Keep a pump motor dry in a flooded pool robot: that is this part's job. It closes the motor in from below, against a flat cover. Depths are measured down from the cover's face.
- Motor: 57 across, 58 long, hanging from the cover.
- Cover: eight holes for 3.5 mm screws on radius 44, 45° apart. Every second one is for this part. Under the others are screw heads of 6.6, which must stay free.
- Seal on the cover: O-ring 68 x 2.
- The motor's 6 mm lead leaves sideways through an M12 x 1.5 gland, midway between two of the eight holes; gland axis at 61, its seat 42 from the pump's axis.
- The battery begins at a depth of 70.5.
- Water pressure 0.03 MPa, chlorinated or salt.
- 30,000 a year.

A deep cup in one piece has a single joint to seal. I mould it in polypropylene with 30 % glass, which stands pool water, with 3 mm walls and 0.55° of draft. The bore is 58.6 at the bottom and widens upward, so the motor goes in freely.

The cup is 70 deep outside, half a millimetre short of the battery. Inside, 9 mm remain under the motor for the lead to turn toward the gland. At 0.03 MPa the floor sees 0.75 x 0.03 x (29.3 / 3)² = 2 MPa, so it needs no ribs.

The flange has a groove 1.5 deep, which squeezes the 2 mm ring by a quarter. Four lobes with bosses take the screws; between them the flange keeps to radius 39 and leaves the other screw heads free. The gland gets a boss of 17 mm, formed by a slide and tapped afterwards, because a 3 mm wall holds too few turns of thread.

The model, in build123d:

```python
"""Pump cup. z runs upward on the pump's axis, from the ground under the robot; the cover's face is at z = 174, so a depth d lies at z = 174 - d."""

from functools import cache
from math import acos, atan2, copysign, cos, degrees, hypot, radians, sin, tan
from build123d import *

WALL, DRAFT, LEAST = 3, 1, 0.55  # usual and least draft
COVE = WALL / 2  # in the corners between walls and floors
S35 = (2.8, 3.9, 7.5)
GLAND_D = 12
PUMP_FACE = 174
PUMP_CUP_Z = 104
POST_R = 44
PUMP_GLAND_X, PUMP_GLAND_Z, PUMP_CUP_TURN = -42, 113, 22.5  # the gland lies between two screws


def slope(angle):
    return tan(radians(angle))


def polar(r, angle):
    return r * cos(radians(angle)), r * sin(radians(angle))


def outline(corners, inset=0, z=0):
    """A closed line through corners (x, y, radius), drawn inset further in, at height z."""
    points = [Vector(c[0], c[1], z) for c in corners]
    hand = copysign(1, sum(a.cross(b).Z for a, b in zip(points, points[1:] + points[:1])))
    turns = []
    for k, p in enumerate(points):
        a, b = (p - points[k - 1]).normalized(), (points[(k + 1) % len(points)] - p).normalized()
        na, nb = (Vector(-v.Y, v.X) * hand for v in (a, b))
        p = p + (na + nb) * (inset / (1 + na.dot(nb)))
        r = corners[k][2] if len(corners[k]) > 2 else 0
        if r:
            r, half = max(r - inset * copysign(1, a.cross(b).Z * hand), 0.3), acos(a.dot(b)) / 2
            turns.append((p - a * r * tan(half), p + (b - a).normalized() * r * (1 / cos(half) - 1), p + b * r * tan(half)))
        else:
            turns.append((p,))
    edges = []
    for turn, following in zip(turns, turns[1:] + turns[:1]):
        edges += [Edge.make_three_point_arc(*turn)] if len(turn) == 3 else []
        edges.append(Edge.make_line(turn[-1], following[0]))
    return Wire(edges)


def prism(corners, z0, z1, draft=0, inset=0, on=Plane.XY):
    """The outline at z0, drawn to z1; it narrows by the draft on its way."""
    if not draft:
        return on * Solid.extrude(Face(outline(corners, inset, z0)), (0, 0, z1 - z0))
    return on * Solid.make_loft([outline(corners, inset, z0), outline(corners, inset + abs(z1 - z0) * slope(draft), z1)], ruled=True)


def rod(at, z0, z1, d, draft=0, on=Plane.XY):
    """A round post from z0 to z1, d across at z1, thicker toward z0 by the draft."""
    plane, length = Plane((*at, z0), z_dir=(0, 0, z1 - z0)), abs(z1 - z0)
    return on * (Solid.make_cone(d / 2 + length * slope(draft), d / 2, length, plane) if draft else Solid.make_cylinder(d / 2, length, plane))


def pilot(at, mouth, floor, size, on=Plane.XY):
    """The cored hole for a thread-forming screw; it narrows from its mouth."""
    return rod(at, mouth, floor, size[0] + 0.1 - 2 * abs(floor - mouth) * slope(LEAST), LEAST, on)


def turned(profile, at=(0, 0), on=Plane.XY):
    """A profile (r, z, radius) turned about an upright axis."""
    return on * Pos(*at) * Solid.revolve(Plane.XZ * Face(outline(profile)), 360, Axis.Z)


def coved(shape, z, r=COVE):
    """The shape, with its edges at height z rounded."""
    return shape.fillet(r, shape.edges().filter_by(Plane.XY).filter_by_position(Axis.Z, z - 0.01, z + 0.01))


def around(count, shape, start=0, at=(0, 0)):
    return [Pos(*at) * Rot(0, 0, start + k * 360 / count) * shape for k in range(count)]


def spots(count, at, start=0):
    return [polar(hypot(*at), degrees(atan2(at[1], at[0])) + start + k * 360 / count) for k in range(count)]


def lobed(r, count, z0, z1, start=0):
    lobe = prism([(r - 8, -6), (POST_R + 4.8, -4.6, 4.3), (POST_R + 4.8, 4.6, 4.3), (r - 8, 6)], z0, z1, DRAFT)
    return [rod((0, 0), z0, z1, 2 * r, DRAFT), *around(count, lobe, start)]


def pump_gland_bore(d):
    return rod((0, PUMP_GLAND_Z), PUMP_GLAND_X, -28, d, on=Plane.YZ)


@cache
def make_pump_cup(bore=GLAND_D):
    f, screws = PUMP_FACE, spots(4, (POST_R, 0), -PUMP_CUP_TURN)
    with BuildPart() as part:
        add([coved(rod((0, 0), f, PUMP_CUP_Z, 64.6, LEAST), PUMP_CUP_Z, COVE + WALL), *lobed(39, 4, f, f - 4, -PUMP_CUP_TURN), *(rod(at, f - 1, f - 13, S35[2], DRAFT) for at in screws),
             rod((0, PUMP_GLAND_Z), -29, PUMP_GLAND_X, 17, DRAFT, Plane.YZ)])
        add([coved(rod((0, 0), f, PUMP_CUP_Z + WALL, 58.6, LEAST), PUMP_CUP_Z + WALL), turned([(33.65, f), (36.35, f), (36.35, f - 1.5), (33.65, f - 1.5)]),
             *(pilot(at, f, f - 11, S35) for at in screws), pump_gland_bore(bore)], mode=Mode.SUBTRACT)
    return part.part


result = make_pump_cup()
```
